Two of these stand on the sill of an access panel, each holding a steel pin that keeps the door from lifting off its pads; we need 100,000 a year for damp rooms, and one press tool must make both left and right. Depths count from the front of the sill's web and heights from the middle of its slot, which is 15.6 mm wide and 1.8 deep with its floor at depth 1.4, and opens to the rear through a 10.4 mm mouth between 1.2 mm lips that can be dented 0.8 mm over a 7 mm length. Above it, from height 7.8 to 18.5, a ledge has a round back of radius 22.25 about a point 12.25 mm forward at height 14.75; the pin lies along the sill at depth 10.41, height 37.41, has a 3 mm tail, and may carry the door's whole weight, 11 N.

A flat arm on a bent foot does this, stamped from 1.5 mm galvanised DX51D with a single bend. The foot is 15.2 mm wide and lies under both lips, with a notch in each edge for the dents, so it can't swivel. A 9.6 mm neck passes through the mouth.

The arm's root follows the round back of the ledge and lies on it, which props a pull toward the room. Behind the ledge the arm is 8 mm wide. A pull the other way twists the neck: even all 11 N, 37 mm above the slot's middle, gives 11 × 37 × 3 / (9.6 × 1.5²) = 57 MPa, which this steel bears.

The 3 mm hole keeps 4.5 mm from its centre to the nearest edges. The foot is symmetrical about the slot and the pin can be staked from either face, so the same piece serves both sides.

The model, in FreeCAD:

```python
"""Hinge cheek, drawn upside down: depths run toward +Y, but heights above the slot's middle run toward -Z.
It lies on the ledge beside the door's tongue, a hook that reaches behind the ledge and turns under the pin. Its pin keeps the door on the pads; the pin stands 55 degrees or more
round the axis from where the tongue bears on the ledge, too wide a wedge to lock."""

import FreeCAD as App
import Part
from FreeCAD import Vector
from math import asin, cos, degrees, radians, sin

OVERALL = 346
DOOR = 300
RIM_HEIGHT = 13                                     # mates with standard 12.5 mm lining
WALL, BEAD = 1.4, 1.5                               # frame rim and webs; round front edge of the door's rim
SLOT, SLOT_HEIGHT, MOUTH, LIP = 15.6, 1.8, 10.4, 1.2                # slot for the steel plates, with room for the coat
STAKE_LENGTH, STAKE_DEPTH, STAKE_RAMP = 7, 0.8, 2.2                 # a dent in each of its lips, with sides of 20 degrees
REBATE = 8.6
T = 1.5
BEND_R = 1.5
ROUND = 1
KEY = 15.2
NECK, CLIP_LENGTH, CLIP_STAKE, RIVET_RIM = 9.6, 18, 11, 4.5         # every fitting stands on the same foot
TONGUE_WIDTH = 7
HINGE_PLAY = 0.4
CHEEK_WIDTH, KEEP_ANGLE = 8, 45                                     # the cheek holds a pin over the tongue
RIVET_D = 3
SHOULDER_D = 4


def polar(r, angle, about=(0, 0)):
    return about[0] + r * cos(radians(angle)), about[1] + r * sin(radians(angle))


UPRIGHT = WALL + T + BEND_R                                         # depth at which an upright leaves its bend
LEDGE_BACK = REBATE + WALL                                          # latch plates, hinge cheeks and the frame's anchor bear on it
FRAME_LINE = OVERALL / 2 - LIP - SLOT / 2
AXIS_Y, AXIS_Z = BEAD / 2 - RIM_HEIGHT, (DOOR - BEAD) / 2           # the door turns about its lower bead
LEDGE_R = LEDGE_BACK - AXIS_Y                                       # the ledge is an arc about that axis
TONGUE_R = LEDGE_R + HINGE_PLAY + TONGUE_WIDTH
AXIS = (AXIS_Y, AXIS_Z - FRAME_LINE)
KEEP_AT = polar(TONGUE_R + HINGE_PLAY + SHOULDER_D / 2, -KEEP_ANGLE, AXIS)


def fillet_at(shape, middles, radius):
    """Fillet the edges whose midpoints are given."""
    edges = [
        e for e in shape.Edges
        if any(e.CenterOfMass.distanceToPoint(m) < 1e-4 for m in middles)
    ]
    return shape.makeFillet(radius, edges)


def bend(centre, width):
    """A right-angle bend of the strip, from the foot to the upright."""
    base = centre - Vector(0, 0, width / 2)
    up = Vector(0, 0, 1)
    outer = Part.makeCylinder(BEND_R + T, width, base, up, 90)
    inner = Part.makeCylinder(BEND_R, width, base, up, 90)
    return outer.cut(inner).rotated(centre, up, 180)


def notches(x):
    """A notch in both edges of the foot; the sides of a stake's dent bear on its ends."""
    length = STAKE_LENGTH - 2 * STAKE_RAMP * (SLOT_HEIGHT - T) / STAKE_DEPTH
    width = SLOT - MOUTH + T
    cutters = []
    for z in (-SLOT / 2, SLOT / 2):
        box = Part.makeBox(length, T, width, Vector(x - length / 2, WALL, z - width / 2))
        corners = [
            Vector(x + i * length / 2, WALL + T / 2, z + j * width / 2)
            for i in (-1, 1) for j in (-1, 1)
        ]
        cutters.append(fillet_at(box, corners, T / 2))
    return cutters


def clip(upright):
    """An upright in the yz plane, bent from a foot that lies in the slot; its neck passes between the lips."""
    knee = T / 2 + BEND_R
    key = Part.makeBox(CLIP_LENGTH - knee - T, T, KEY, Vector(knee + T, WALL, -KEY / 2))
    foot = Part.makeBox(CLIP_LENGTH - knee, T, NECK, Vector(knee, WALL, -NECK / 2))
    foot = foot.fuse(key).removeSplitter()
    corners = [
        Vector(x, WALL + T / 2, side * width / 2)
        for x, width in ((knee + T, NECK), (knee + T, KEY), (CLIP_LENGTH, KEY))
        for side in (-1, 1)
    ]
    foot = fillet_at(foot, corners, T / 2)
    for notch in notches(CLIP_STAKE):
        foot = foot.cut(notch)
    return foot.fuse(bend(Vector(knee, UPRIGHT, 0), NECK)).fuse(upright).removeSplitter()


back = LEDGE_BACK + CHEEK_WIDTH
root_angle = degrees(asin((-NECK / 2 - AXIS[1]) / LEDGE_R))
root = polar(LEDGE_R, root_angle, AXIS)
keep_front = KEEP_AT[0] - RIVET_RIM
keep_near, keep_far = KEEP_AT[1] + RIVET_RIM, KEEP_AT[1] - RIVET_RIM

# from the neck the edge follows the back of the ledge, and lies on it
ledge = Part.Arc(
    Vector(-T / 2, *root),
    Vector(-T / 2, *polar(LEDGE_R, root_angle / 2, AXIS)),
    Vector(-T / 2, LEDGE_BACK, AXIS[1]),
).toShape()
outline = Part.makePolygon([Vector(-T / 2, y, z) for y, z in (
    (LEDGE_BACK, AXIS[1]),
    (LEDGE_BACK, keep_near),
    (keep_front, keep_near),
    (keep_front, keep_far),
    (back, keep_far),
    (back, NECK / 2),
    (UPRIGHT, NECK / 2),
    (UPRIGHT, -NECK / 2),
    root,
)])
cheek = Part.Face(Part.Wire([ledge] + outline.Edges)).extrude(Vector(T, 0, 0))
cheek = fillet_at(
    cheek,
    [Vector(0, keep_front, keep_far), Vector(0, back, keep_far), Vector(0, back, NECK / 2)],
    3 * ROUND,
)
cheek = fillet_at(
    cheek,
    [Vector(0, LEDGE_BACK, keep_near), Vector(0, keep_front, keep_near)],
    ROUND,
)
cheek = fillet_at(cheek, [Vector(0, *root)], ROUND)
cheek = cheek.cut(
    Part.makeCylinder(RIVET_D / 2, T, Vector(-T / 2, *KEEP_AT), Vector(1, 0, 0))
)

result = clip(cheek)
Part.show(result)
```
